This is the repeating link of a small robot's track; 192,000 a year. One shape must serve both sides of the robot.

Links hinge on 1.5 mm steel pins at 8.5 mm pitch. The pin enters from the outer edge, is 36.3 mm long under its head, and has a 1.64 mm knurl over its first 4 mm, which must hold in one link only. Measured from the track's inner edge, the 20-tooth wheel has two toothed rims, at 0.8 to 3.8 and 27.2 to 30.2 mm. Between its teeth the rim's radius is 24.2 mm. Teeth are 4.6 mm wide at the foot and reach radius 29.6 on the inner rim, 26.2 on the outer. Between the rims the wheel stays within radius 20.9, but for 0.6 mm fillets where it meets them.

A jam pulls the track with 7 N. The robot weighs up to 850 g and turns by skidding on classroom floors. The track mustn't climb off sideways.

At this volume the link is moulded, in ABS, with the mould parted on the pins' plane and core pins on two slides for the bores. The load is small: 7 N over 12.7 mm of knuckles with 1.05 mm walls is 0.3 MPa.

Four lugs face three knuckles with 0.3 mm gaps. Only the outermost knuckle has a tight bore, 1.55 mm, for the knurl; the others are 1.7 and turn freely. I gate at the tight one so that it fills first, while the melt is hot. The free bores sit 0.08 mm toward the middle, which keeps the pitch when the track is taut.

The crossbar is 2.6 mm deep below the pins and rests between the teeth. Two horns run between the rims with 0.3 mm of play, while the nearest lug has 0.6, so a rim meets a horn first. A grouser 4 mm above the pins grips the floor, with rounded ends for skidding. Pockets core the crossbar from below.

The model, in CadQuery:

```python
"""Track link."""

import math
import cadquery as cq

PITCH = 8.5
TRACK_W = 41
KNUCKLE_R = 1.9
BAR_W, BAR_END_W, BAR_DEEP = 4, 3.2, 2.6  # crossbar: between the knuckles, where teeth drive it, and its depth below the pins
BAR_SPAN = (0.4, 39)
GROUSER_W, GROUSER_H = 2.2, 4
GROUSER_SPAN, GROUSER_END_R = (1.2, 38.5), 2
NOTCHES, NOTCH_W, NOTCH_DEEP = (9.2, 18.8, 27.4), 2.6, 0.8
LUGS = ((4.4, 8), (12.2, 17), (21.7, 25.4), (31.5, 35.7))  # from the inner edge; they swing on the next link's pin
KNUCKLES = ((8.3, 11.9), (17.3, 21.4), (36, TRACK_W))  # the last one grips the pin
PAD_H, PAD_TAPER, PAD_OVER = 2.7, 0.9, 1.2  # tapered pads on the lugs; they reach over the pin
BAR_TAPER = 0.3  # each side, below the pins
HORN_T, HORN_DEEP, HORN_TIP = 2.2, 5.6, (1, 1.6)  # two guide horns run between the wheel's rims
HORN_PLAY, HORN_LAND, HORN_LEAD = 0.3, 0.8, 1  # each meets its rim before a lug can meet a tooth; below its land it slopes, to draw an arriving link into line
POCKETS, POCKET_W, POCKET_DEEP, POCKET_DRAFT = ((7.5, 22.5), (32, 38)), 1.5, 3.3, 3  # they core the crossbar from below, between the wheel's rims and beyond the outer one
LINK_DRAFT = 4
PIN_FREE, PIN_TIGHT = 1.7, 1.55  # bores; the plain shank passes both without straining them
FREE_SHIFT = 0.08  # the free bores lie toward the link's middle, so that a taut track keeps the sprocket's pitch
WHEEL_MID = 15.5  # where the halves meet, from the track's inner edge
HALF_DEEP = 14.7
RIM_T = 3
RIM_FACES = (WHEEL_MID - HALF_DEEP + RIM_T, WHEEL_MID + HALF_DEEP - RIM_T)  # where they guide the horns, from the track's inner edge


def slope(degrees):
    return math.tan(math.radians(degrees))


def link_pockets():
    pockets = cq.Workplane("XY")
    for start, end in POCKETS:
        pockets = pockets.union(
            cq.Workplane("XY", origin=((start + end) / 2, 0, -BAR_DEEP))
            .slot2D(end - start, POCKET_W)
            .extrude(POCKET_DEEP, taper=POCKET_DRAFT)
        )
    return pockets


def guide_horn(x, way):
    """Its guiding face starts at x, and it stands from there toward way."""
    foot_w, land = BAR_END_W - 2 * BAR_TAPER, HORN_LAND * slope(LINK_DRAFT)
    levels = ((BAR_DEEP, 0, HORN_T, foot_w), (BAR_DEEP + HORN_LAND, land, HORN_T - 2 * land, foot_w - 2 * land), (HORN_DEEP, HORN_LEAD, *HORN_TIP))
    sections = [
        cq.Workplane("XY", origin=(x + way * (back + thick / 2), 0, -deep)).rect(thick, width).val()
        for deep, back, thick, width in levels
    ]
    return cq.Workplane(obj=cq.Solid.makeLoft(sections, True))


def link_blank():
    """A link without its bores: x across from the inner edge, y along the track, z outward; the pins lie at z = 0."""
    lean, hinge = slope(LINK_DRAFT), PITCH / 2

    def bar(start, end, width):
        top, low = width / 2 - KNUCKLE_R * lean, width / 2 - BAR_TAPER
        return (
            cq.Workplane("YZ", origin=(start, 0, 0))
            .polyline([(width / 2, 0), (top, KNUCKLE_R), (-top, KNUCKLE_R), (-width / 2, 0), (-low, -BAR_DEEP), (low, -BAR_DEEP)])
            .close()
            .extrude(end - start)
        )

    def eye(start, end, way):
        return (
            cq.Workplane("YZ", origin=(start, 0, 0))
            .moveTo(0, -KNUCKLE_R)
            .lineTo(way * hinge, -KNUCKLE_R)
            .threePointArc((way * (hinge + KNUCKLE_R), 0), (way * hinge, KNUCKLE_R))
            .lineTo(0, KNUCKLE_R)
            .close()
            .extrude(end - start)
        )

    link = (
        bar(*BAR_SPAN, BAR_END_W)
        .union(bar(LUGS[0][0], LUGS[2][1], BAR_W))
        .union(bar(LUGS[3][0], BAR_SPAN[1], BAR_W))
    )
    for start, end in LUGS:
        pad = [(start, 0), (end, 0), (end - PAD_TAPER, hinge + PAD_OVER), (start + PAD_TAPER, hinge + PAD_OVER)]
        plane = cq.Workplane("XY", origin=(0, 0, KNUCKLE_R))
        link = link.union(eye(start, end, 1))
        link = link.union(plane.polyline(pad).close().extrude(PAD_H - KNUCKLE_R, taper=10))
        link = link.union(cq.Workplane("XY").polyline(pad).close().extrude(KNUCKLE_R))
    for start, end in KNUCKLES:
        link = link.union(eye(start, end, -1))

    rise = GROUSER_H - KNUCKLE_R
    grouser = (
        cq.Workplane("XY", origin=(sum(GROUSER_SPAN) / 2, 0, KNUCKLE_R))
        .rect(GROUSER_SPAN[1] - GROUSER_SPAN[0], GROUSER_W + 2 * rise * lean)
        .extrude(rise, taper=LINK_DRAFT)
        .faces(">Z")
        .edges("|Y")
        .fillet(GROUSER_END_R)
    )
    wide, narrow = NOTCH_W / 2, NOTCH_W / 2 - NOTCH_DEEP / slope(80)
    for x in NOTCHES:
        grouser = grouser.cut(
            cq.Workplane("XZ", origin=(x, 0, GROUSER_H))
            .polyline([(-wide, 0), (-narrow, -NOTCH_DEEP), (narrow, -NOTCH_DEEP), (wide, 0)])
            .close()
            .extrude(BAR_W, both=True)
        )
    link = link.union(grouser)

    for face, way in zip(RIM_FACES, (1, -1)):
        link = link.union(guide_horn(face + way * HORN_PLAY, way))
    return link.cut(link_pockets())


link = link_blank()
grip, free = KNUCKLES[-1][0], PITCH / 2 - FREE_SHIFT
for y, start, end, d in ((free, 0, TRACK_W, PIN_FREE), (-free, 0, grip, PIN_FREE), (-PITCH / 2, grip, TRACK_W, PIN_TIGHT)):
    link = link.cut(cq.Workplane("YZ", origin=(start, y, 0)).circle(d / 2).extrude(end - start))

result = link
```
